- Plain bearing in the side plate of a robot hand's joint.
- Plate: aluminium, 2 mm thick, with a reamed 6 mm hole. Other parts pass close on both sides, so nothing may stand proud.
- Pin: steel, 4 mm across, fixed in the neighbouring part; it may end flush with the plate, with a 0.3 mm chamfer. Part tolerances can put it up to 0.1 mm out of line with the driven side, and the joint must not bind.
- Motion: to and fro through about 110°, at up to 545 deg/s.
- Load: 30 N across the pin.
- No oiling between services; some dust.
- Quantity: 1,200 a year.

Steel turning straight in an aluminium plate would wear the hole oval, and a ball bearing for a 4 mm pin hardly fits a 6 mm hole. A phosphor bronze ring does, and it runs on steel with little grease.

The duty is light. Less the chamfers of bore and pin, about 1.45 mm of length carries the 30 N: 30 / (4 × 1.45) = 5.2 MPa, and the pin's surface moves at 19 mm/s.

The bore is 4.25 mm, which is loose for a bearing. The driven side guides the joint already, and play all round takes up the pin's error of line; a close fit would bind. The press closes the bore by 0.015 to 0.03 mm, which leaves at least 0.11 mm all round for an error of 0.1 mm. A bore of 4.2 mm would leave about 0.09 mm, and the joint could still bind. The price is a little play on this side.

Outside it measures 6.03 mm for a press in the 6 mm hole, with 0.2 mm chamfers to start it straight. The length equals the plate's 2 mm, so both faces are flush. I turn and ream it in one chucking, which keeps bore and outside concentric.

The model, in build123d:

```python
"""Bush."""

import math
from collections import namedtuple
from build123d import *

MOULD_PLAY = 0.1
PRESS_ROOM = 0.05  # the press closes the bore by up to 0.03
PIVOT_D = 4
BUSH_D = 6
PLATE_T = 2
Z = Vector(0, 0, 1)
PITCH = {1.6: 0.35, 2: 0.4, 2.5: 0.45, 3: 0.5, 4: 0.7, 8: 1.25}
DRILL_POINT = 140
Bore = namedtuple("Bore", "kind d depth sink blind recess", defaults=(0, False, (0, 0)))


def outline(points, radius=0):
    """A polygon of (x, y) or (x, y, corner radius)."""
    with BuildSketch(mode=Mode.PRIVATE) as sketch:
        turn = sum(a[0] * b[1] - a[1] * b[0] for a, b in zip(points, [*points[1:], points[0]]))
        Polygon(*[p[:2] for p in points][:: 1 if turn > 0 else -1], align=None)
        for x, y, r in [(*p, radius)[:3] for p in points]:
            if r:
                fillet(sketch.vertices().sort_by_distance((x, y, 0))[0], r)
    return sketch.sketch


def turn(profile):
    """Revolves (radius, z) points about z."""
    revolve(Plane.XZ * outline(profile), Axis.Z)


def sleeve(bore, d, low, high, edge=0):
    """The profile of a ring or, without a bore, a rod, with its outer edges chamfered."""
    rim = [(d / 2 - edge, low), (d / 2, low + edge), (d / 2, high - edge), (d / 2 - edge, high)] if edge else [(d / 2, low), (d / 2, high)]
    return [(bore / 2, low), *rim, (bore / 2, high)]


def drill(patterns):
    holes = []
    for bore, out, mouths in patterns:
        r, (recess_d, recess) = bore.d / 2, bore.recess
        profile = [(0, 0), *([(recess_d / 2, 0), (recess_d / 2, -recess)] if recess else [])]
        profile += [(bore.sink / 2, 0), (r, r - bore.sink / 2)] if bore.sink else [(r, -recess)]
        profile.append((r, -bore.depth))
        if bore.blind:
            pitch = PITCH[bore.d] if bore.kind == "tap" else 0
            core, end = (bore.d - pitch) / 2, -bore.depth - 2 * pitch
            profile += [*([(core, -bore.depth), (core, end)] if pitch else []), (0, end - core / math.tan(math.radians(DRILL_POINT / 2)))]
        else:
            profile.append((0, -bore.depth))
        hole = revolve(Plane.XZ * outline(profile), Axis.Z, mode=Mode.PRIVATE)
        holes += [Plane(mouth, z_dir=out) * hole for mouth in mouths]
    add(holes, mode=Mode.SUBTRACT)


BUSH_BORE, BUSH_LENGTH = PIVOT_D + 2 * MOULD_PLAY + PRESS_ROOM, PLATE_T  # the play is for the pin's error of line
BUSH_PROFILE = sleeve(BUSH_BORE, BUSH_D + 0.03, 0, BUSH_LENGTH, 0.2)

with BuildPart() as bush:
    turn(BUSH_PROFILE)
    drill([(Bore("ream", BUSH_BORE, BUSH_LENGTH, BUSH_BORE + 0.5), Z, [(0, 0, BUSH_LENGTH)])])

result = bush.part
```
